- Clamps a ball bearing on a hollow shaft, and carries the magnet of the angle sensor.
- Datum: the bearing's outer end face, heights away from the bearing.
- Shaft: M32 x 1.5 thread, from 2.5 to 10 mm above the datum, the last 1 mm chamfered.
- Bearing: 35 mm bore. The inner ring's face is 38.8 mm across; the ring outside it turns against it and must not be touched.
- Magnet ring: 36 mm bore, 52 mm outside, 6 mm high, sintered and brittle. Its underside belongs 5 mm above the datum, concentric with the shaft.
- The sensor reads the magnet from the side, so nothing nearby may disturb the field.
- Tightened once, with an ordinary spanner.
- 80 a year.

Steel would draw the magnet's field away from the sensor, so the nut is aluminium 6061. It is turned and threaded, parted off and faced, which keeps thread and magnet seat concentric.

Three steps do the three jobs. A nose of 38.4 mm, 1 mm high, presses only on the bearing's inner ring and lifts the rest clear of the outer one. A 46 mm collar follows, up to 5 mm above the bearing, and forms the ledge for the magnet. Above it a seat of 35.95 mm centres the magnet with 0.05 mm left for adhesive. A press fit could crack the sintered ring.

Two flats, 41 mm apart, are milled on the collar for the spanner. The nut is tightened before the magnet goes on. It is 10 mm high, of which about 6.5 mm engages full thread; threadlocker holds it.

The model, in build123d:

```python
"""Ring nut. Clamps the rear bearing, and carries the encoder's magnet.
The bearing's outer end face, the brief's datum, lies at z = 71."""

from build123d import *

SHAFT_THREAD = 32
REAR_BEARING = (35, 47, 7)
HOUSING_END = 64
RING_NUT_H = 10
RING_NUT_Z = HOUSING_END + REAR_BEARING[2]
ENCODER_RING, ENCODER_Z, NUT_D, NUT_FLATS = (36, 52, 6), RING_NUT_Z + 5, 46, 41
KEEP = Mode.INTERSECT


def outline(points):
    """A sketch through points; a third number rounds that corner."""
    with BuildSketch() as sketch:
        with BuildLine():
            Polyline(*[p[:2] for p in points], close=True)
        make_face()
        for x, y, r in (p for p in points if len(p) > 2 and p[2]):
            fillet(sketch.vertices().sort_by_distance((x, y, 0))[0], r)
    return sketch.sketch


def raise_sketch(sketch, span, plane=Plane.XY, mode=Mode.ADD):
    extrude(plane.offset(span[0]) * sketch, amount=span[1] - span[0], dir=plane.z_dir, mode=mode)


def slab(points, span, plane=Plane.XY, mode=Mode.ADD):
    raise_sketch(outline(points), span, plane, mode)


def block(x, y, z, r=0, plane=Plane.XY, mode=Mode.ADD):
    slab([(x[0], y[0], r), (x[1], y[0], r), (x[1], y[1], r), (x[0], y[1], r)], z, plane, mode)


def turned(profile, plane=Plane.XY, mode=Mode.ADD):
    """Revolves a profile of (radius, height) about the plane's normal."""
    section = Plane(plane.origin, plane.x_dir, -plane.y_dir)
    revolve(section * outline(profile), Axis(plane.origin, plane.z_dir), mode=mode)


z, seat = RING_NUT_Z, ENCODER_RING[0] / 2 - 0.025
with BuildPart() as nut:
    turned([(SHAFT_THREAD / 2, z), (19.2, z), (19.2, z + 1), (NUT_D / 2, z + 1), (NUT_D / 2, ENCODER_Z), (seat, ENCODER_Z), (seat, z + RING_NUT_H - 0.4), (seat - 0.4, z + RING_NUT_H), (SHAFT_THREAD / 2, z + RING_NUT_H)])
    block((-NUT_FLATS / 2, NUT_FLATS / 2), (-NUT_D, NUT_D), (z, z + RING_NUT_H), mode=KEEP)

result = nut.part
```
